- Joins a gear to a propeller in a toy quadcopter. Datum: underside of the gear's hub, z = 0, up toward the propeller.
- Gear: acetal hub, 2.0 mm bore, 4.8 mm long; pressed on from above, and must not turn or slip down.
- Two plain bronze bushes, 2 mm bore, at z = 5.3 to 8.3 and 21.5 to 24.5.
- A loose nylon washer, 2.2 mm bore, 5 mm across and 0.3 mm thick, lies on the shaft between the gear's hub and the lower bush; lift presses the hub up against it. That leaves 0.2 mm end play.
- A steel collar of 1.95 mm bore is pressed on directly above the upper bush.
- Propeller: slides on from above, stops on the shaft's end at z = 34.5, and is kept by a 1.2 mm cross screw at z = 32.5. It must fit one way only, so that the screw finds its hole.
- 6,700 rpm; lift 0.65 N; 45 mN·m with the propeller held.
- Yearly need 400,000, four per craft.

At 400,000 a year, a shaft headed from wire wastes almost nothing, where turning a 3.2 mm head from bar would cut most of it away. Stainless steel needs no plating that would change the running fit.

The head, 3.2 mm across and 0.9 mm thick, bears under the gear's hub, so lift pulls on steel and not on the press fit. A rolled knurl, 2.1 mm across and 4.4 mm long, bites into the acetal and carries the torque.

Above it the shaft is ground to 1.97 mm, which gives 0.03 mm play in the bushes and still grips in the collar. A flat on the last 4.5 mm, 0.7 mm from the axis, turns the propeller and lines up the screw. The 1.3 mm cross hole lies 2 mm from the end, where little bending is left.

CAD program (CadQuery, mm):

```python
"""Rotor shaft."""

import cadquery as cq

LEAD_IN = 0.3
GEAR_HUB_Z = 17.5
SHAFT_D, SHAFT_PLAY, SHAFT_TOP, SHAFT_HEAD_D, SHAFT_HEAD_H = 2, 0.03, 52, 3.2, 0.9
KNURL_D = 2.1
KNURL_L = 4.4
FLAT_Y, FLAT_L = 0.7, 4.5                           # the flat clocks and drives the propeller, which stops on the shaft's end
CROSS_Z = 50
CROSS_HOLE = 1.3


r, seat, head, length = (SHAFT_D - SHAFT_PLAY) / 2, KNURL_D / 2, SHAFT_HEAD_D / 2, SHAFT_TOP - GEAR_HUB_Z

# head, knurled seat of the gear, ground journal, point; the knurl is drawn plain at its crests
shaft = (
    cq.Workplane("XZ")
    .polyline([
        (0, -SHAFT_HEAD_H), (head - LEAD_IN, -SHAFT_HEAD_H), (head, LEAD_IN - SHAFT_HEAD_H), (head, 0),
        (seat + 0.2, 0), (seat, 0.2), (seat, KNURL_L),
        (r, KNURL_L + 0.2), (r, length - 0.4), (r - LEAD_IN, length), (0, length),
    ])
    .close()
    .revolve(360, (0, 0), (0, 1))
)

flat = (
    cq.Workplane("XY", origin=(0, FLAT_Y, length - FLAT_L))
    .box(2 * head, head - FLAT_Y, FLAT_L, centered=(True, False, False))
)
cross_hole = (
    cq.Workplane("XZ", origin=(0, 0, CROSS_Z - GEAR_HUB_Z))
    .circle(CROSS_HOLE / 2)
    .extrude(SHAFT_D, both=True)
)

result = shaft.cut(flat).cut(cross_hole)
```
